A hand squeezes pliers with up to 400 N, often wet or sweaty. The rigid polypropylene grip has a bed for a soft surface, and this part fills it.
- Datum: the pliers' pivot; x along the handle, y outward.
- The bed wraps round the grip's outward side from face to face, between x = 68 and 143, and is 1.7 mm deep, with a step all round, save at the front of the outward edge, where it runs out to nothing between x = 71 and 68.
- On each face a bar of the grip, 26 × 4 mm, stands up through the bed at (106.3, 20.8).
- In each face, two 3 mm holes at (105.5, 15.5) and (135.5, 19) go down to the steel inside the grip.
- The surface should end level with the rigid grip, and hold against sliding along the handle.
- 200,000 a year, two per tool.

A thermoplastic rubber, moulded over the finished grip, takes the bed's shape exactly and bonds to polypropylene. A separate sleeve would have to be stretched on and could creep.

The rubber fills the 1.7 mm bed flush to its step, so no thin edge is left to peel. At the front of the outward edge this takes a change to the bed: with the brief's slanted border the rubber would thin from 1.7 mm to nothing over 3 mm, which a sliding hand can lift. The pad's border therefore crosses there square at x = 68, as it does at the back. The grip's designer is asked to give the bed the same border: straight across the outward edge at x = 68, down to y = 24.8, then on each face through (70, 22.9) and (74.5, 19.6) to (80, 15.7), from where it stays as it is. The rubber closes round the two bars and fills the 3 mm holes in both faces, which keeps it from creeping along the grip.

Against sliding, eight grooves, 0.9 mm wide at 7.2 mm pitch, run from face to face over the outward edge. On each face they are set at 40° to the handle and cut 0.5 mm deep near the outer side, where the fingers and palm wrap round. A round flute, up to 0.7 mm deep, follows the pad's border and sets off the cushion. At its deepest it still leaves 1 mm of rubber, enough for the mould to fill.

CAD program (FreeCAD, mm):

```python
"""Grip pad."""

import FreeCAD as App
import Part
from FreeCAD import Vector
from math import cos, pi, radians, sin, tan

STRIP = 3.0
GRIND = 0.1  # ground off one face of the pliers' steel
PLATE = STRIP - GRIND
NUT_H = 9.7
CREASE = (87, 6, 64, 26.6, 6.3)
SHAFT = [CREASE, (94, 6, 76, 26.5, 6.3), (102, 6, 89, 26.5, 6.3), (111, 6.1, 103, 26.5, 6.3), (120, 6.2, 116, 26.5, 6.3),
         (128, 6.3, 127, 26.6, 6.3), (135, 6.4, 135, 26.9, 6.3), (140.5, 6.6, 140.5, 27.8, 6.3), (145, 7.4, 145, 28.1, 6.1),
         (148.5, 9.2, 148.5, 28.3, 5.6)]
BUTT = [(151, 11.8, 151, 27.6, 4.9), (152.9, 14.8, 152.9, 26.3, 3.9), (154.1, 17.4, 154.1, 24.7, 2.7), (154.8, 19.6, 154.8, 23, 1.3)]
FULLNESS, DRAFT = 2.8, 2
PINS, PIN_D = [(105.5, 15.5), (135.5, 19)], 3  # holes of the pins that steady the tang in the mould; they key the pad
PAD_T = 1.7
# The pad's border on a face; from its first point it runs straight out, square across the outward edge
PAD = [(68, 24.8), (70, 22.9), (74.5, 19.6), (80, 15.7), (85, 13.1), (92, 12.5), (107, 12.4), (122, 12.6), (130, 13.6),
       (136, 16.6), (141, 21), (143.4, 25), (143.4, 30)]
SPINE_Y, FLUTE_R = 16.3, 1.6
FLUTE = [(72, 2, 0.35), (74, 21, 0.35), (77.5, 40, 0.45), (81.5, 65, 0.6), (86, 85, 0.7), (92, 92, 0.7), (99, 92, 0.7), (107, 92, 0.7),
         (115, 92, 0.7), (122, 91, 0.7), (128, 83, 0.7), (133.5, 60, 0.7), (137, 36, 0.6), (138.3, 16, 0.5), (138.6, 2, 0.5)]
TREAD_AT, TREAD_PITCH, TREADS, TREAD, TREAD_ANGLE, TREAD_DEPTH = (81, 25.8), 7.2, 8, (5, 0.9), -40, 0.5
BAR_AT, BAR = (106.3, 20.8), (26, 4)
HEIGHT = PLATE + NUT_H  # more than the grip's half thickness, so that cuts pass its faces


def grip_loft(rows, inset=0.0):
    """The upper half of a grip through the sections, sunk by inset all round."""
    sections = []
    for x0, y0, x1, y1, high in rows:
        middle = Vector((x0 + x1) / 2, (y0 + y1) / 2, 0)
        across = Vector(x1 - x0, y1 - y0, 0) * (0.5 - inset / (y1 - y0))
        points = []
        for k in range(13):
            c, s = cos(pi * k / 12), sin(pi * k / 12) if k % 12 else 0
            reach = (abs(c)**FULLNESS + s**FULLNESS)**(-1 / FULLNESS)
            points.append(middle + across * (c * reach * (1 - s * tan(radians(DRAFT)))) + Vector(0, 0, (high - inset) * s * reach))
        crown = Part.BSplineCurve()
        crown.interpolate(Points=points, Parameters=[float(k) for k in range(13)])
        sections.append(Part.Wire([crown.toShape(), Part.LineSegment(points[-1], points[0]).toShape()]))
    return Part.makeLoft(sections, True, False, False, 8)


def flute(grip):
    """The round groove between the pad's border and its cushion."""
    crown = max(grip.Faces, key=lambda f: f.CenterOfMass.z)
    centres = []
    for x, angle, depth in FLUTE:
        start = Vector(x, SPINE_Y, 0)
        way = Vector(0, cos(radians(angle)), sin(radians(angle)))
        ray = Part.LineSegment(start, start + way * (2 * HEIGHT)).toShape()
        point = max((v.Point for v in ray.common(grip).Vertexes), key=lambda p: p.z)
        u, v = crown.Surface.parameter(point)
        centres.append(point + crown.normalAt(u, v) * (FLUTE_R - depth))
    drop = Vector(0, 0, 2)
    curve = Part.BSplineCurve()
    curve.interpolate([centres[0] - drop, *centres, centres[-1] - drop])
    path = curve.toShape()
    rings = []
    for k in range(31):
        t = path.getParameterByLength(path.Length * (k / 30))
        at, way = path.valueAt(t), path.tangentAt(t)
        outward = Vector(0, at.y - SPINE_Y, at.z)
        outward = outward - way * outward.dot(way)
        ring = Part.Wire([Part.Circle(Vector(0, 0, 0), Vector(0, 0, 1), FLUTE_R).toShape()])
        ring.Placement = App.Placement(at, App.Rotation(outward, way.cross(outward), way, "ZXY"))
        rings.append(ring)
    return Part.makeLoft(rings, True, False, False, 8)


def slot(at, length, width, angle=0):
    """A round-ended cutter through both faces, length over its ends."""
    r = width / 2
    s = length / 2 - r
    outline = [
        Part.LineSegment(Vector(-s, -r, 0), Vector(s, -r, 0)),
        Part.Arc(Vector(s, -r, 0), Vector(s + r, 0, 0), Vector(s, r, 0)),
        Part.LineSegment(Vector(s, r, 0), Vector(-s, r, 0)),
        Part.Arc(Vector(-s, r, 0), Vector(-s - r, 0, 0), Vector(-s, -r, 0)),
    ]
    face = Part.Face(Part.Wire([edge.toShape() for edge in outline]))
    face.Placement = App.Placement(Vector(at[0], at[1], -HEIGHT), App.Rotation(Vector(0, 0, 1), angle))
    return face.extrude(Vector(0, 0, 2 * HEIGHT))


def make_grip_pad():
    grip = grip_loft(SHAFT + BUTT)
    pins = [Part.makeCylinder(PIN_D / 2, HEIGHT, Vector(x, y, STRIP / 2)) for x, y in PINS]

    points = [Vector(x, y, -HEIGHT) for x, y in PAD]
    corner = Vector(PAD[0][0], PAD[-1][1], -HEIGHT)
    border = Part.BSplineCurve()
    border.interpolate(points)
    outline = Part.Wire([
        border.toShape(),
        Part.LineSegment(points[-1], corner).toShape(),
        Part.LineSegment(corner, points[0]).toShape(),
    ])
    bed = Part.Face(outline).extrude(Vector(0, 0, 2 * HEIGHT))
    bed = bed.cut(slot(BAR_AT, *BAR)).cut(grip_loft(SHAFT, PAD_T)).multiFuse(pins)

    grooves = Part.makeCompound(
        [slot((TREAD_AT[0] + k * TREAD_PITCH, TREAD_AT[1]), *TREAD, TREAD_ANGLE) for k in range(TREADS)]
    ).cut(grip_loft(SHAFT, TREAD_DEPTH))

    half = grip.common(bed).cut(flute(grip)).cut(grooves)
    return half.fuse(half.mirror(Vector(0, 0, 0), Vector(0, 0, 1))).removeSplitter()


result = make_grip_pad()
Part.show(result)
```
